- First gear of a toy robot's drive: it sits on the motor's shaft and turns a crown gear 3.5 times slower.
- Distances run from the motor's front face, along its shaft. The shaft is 2 mm thick, knurled, and ends at 9 mm; the motor's boss ends at 1.6 mm.
- The crown gear has 28 face teeth for module 0.5. Its axis crosses the shaft's at 90 degrees, at 11.5 mm. Its teeth lie 6.7 to 7.7 mm from its own axis, so they meet the pinion from 3.8 to 4.8 mm.
- The crown's tooth tips are 1.8 mm from the motor's axis, and the floor between them 2.9 mm. Its hub begins at 8.3 mm.
- About 8,000 rpm in both directions; 2 mN m at stall. Greased, indoors.
- 60,000 a year.

A ratio of 3.5 against 28 teeth makes this an 8-tooth pinion, and the trouble with so few teeth is the wall left round the shaft. Unshifted, the root would stand only 0.37 mm outside the bore. Moving the teeth out by 0.45 module makes that 0.6 mm and removes most of the undercut. The tip radius becomes 2.6 mm, 0.3 clear of the crown's floor, and the root clears the crown's tips by 0.2.

The teeth run from end to end over 4.8 mm. Set 2.4 mm off the motor's face, the pinion ends at 7.2: it covers the crown's teeth with more than 1 mm to spare at each side, and stays clear of the hub.

At stall the tooth force is 2 mN m / 2 mm = 1 N, so moulded acetal is ample, and it runs quietly. The 1.95 mm bore is pressed onto the knurled shaft, which needs no key.

The model, in FreeCAD:

```python
"""Motor pinion. z runs along the shaft from the pinion's near end, which sits 2.4 mm off the motor's front face."""

import math
import FreeCAD as App
import Part
from FreeCAD import Vector


def polar(radius, angle, z=0):
    return Vector(radius * math.cos(math.radians(angle)), radius * math.sin(math.radians(angle)), z)


MODULE = 0.5
BACKLASH = 0.07
PIN_FIT = 1.97
ADDENDUM, DEDENDUM, TIP_LIMIT = 1.05, 1.3, 1.2  # in modules
MOTOR_PINION = (8, 0.45)

PRESSURE = math.radians(20)


def half_tooth(r, teeth, shift, module):
    """Half the angle that an involute tooth fills at radius r."""
    pitch = module * teeth / 2
    angle = math.acos(min(1, pitch * math.cos(PRESSURE) / r))
    return math.degrees((module * (math.pi / 2 + 2 * shift * math.tan(PRESSURE)) - BACKLASH) / (2 * pitch) + math.tan(PRESSURE) - PRESSURE - math.tan(angle) + angle)


def toothed(teeth, flank, z):
    """The outline of a wheel; flank: radius and half angle at the root, and at three points from there to the tip."""
    edges = []
    for k in range(teeth):
        up, down, ahead = ([polar(r, 360 * i / teeth + s * a, z) for r, a in flank] for i, s in ((k, -1), (k, 1), (k + 1, -1)))
        edges += [
            Part.LineSegment(up[0], up[1]).toShape(),
            Part.Arc(up[1], up[2], up[3]).toShape(),
            Part.LineSegment(up[3], down[3]).toShape(),
            Part.Arc(down[3], down[2], down[1]).toShape(),
            Part.LineSegment(down[1], down[0]).toShape(),
            Part.LineSegment(down[0], ahead[0]).toShape(),
        ]
    return Part.Wire(edges)


def flank_radii(teeth, shift, module):
    pitch = module * teeth / 2
    root, tip = pitch + module * (shift - DEDENDUM), pitch + module * min(shift + ADDENDUM, TIP_LIMIT)
    low = max(pitch * math.cos(PRESSURE), root + 0.2 * module)
    return root, low, (low + tip) / 2, tip


def spur(gear, z0, z1):
    """Involute teeth of 20 degrees, the first one on +x."""
    flank = [(r, half_tooth(r, *gear, MODULE)) for r in flank_radii(*gear, MODULE)]
    return Part.Face(toothed(gear[0], flank, z0)).extrude(Vector(0, 0, z1 - z0))


PINION_L = 4.8

pinion = spur(MOTOR_PINION, 0, PINION_L)
bore = Part.makeCylinder((PIN_FIT - 0.02) / 2, PINION_L + 2, Vector(0, 0, -1))

result = pinion.cut(bore)
Part.show(result)
```
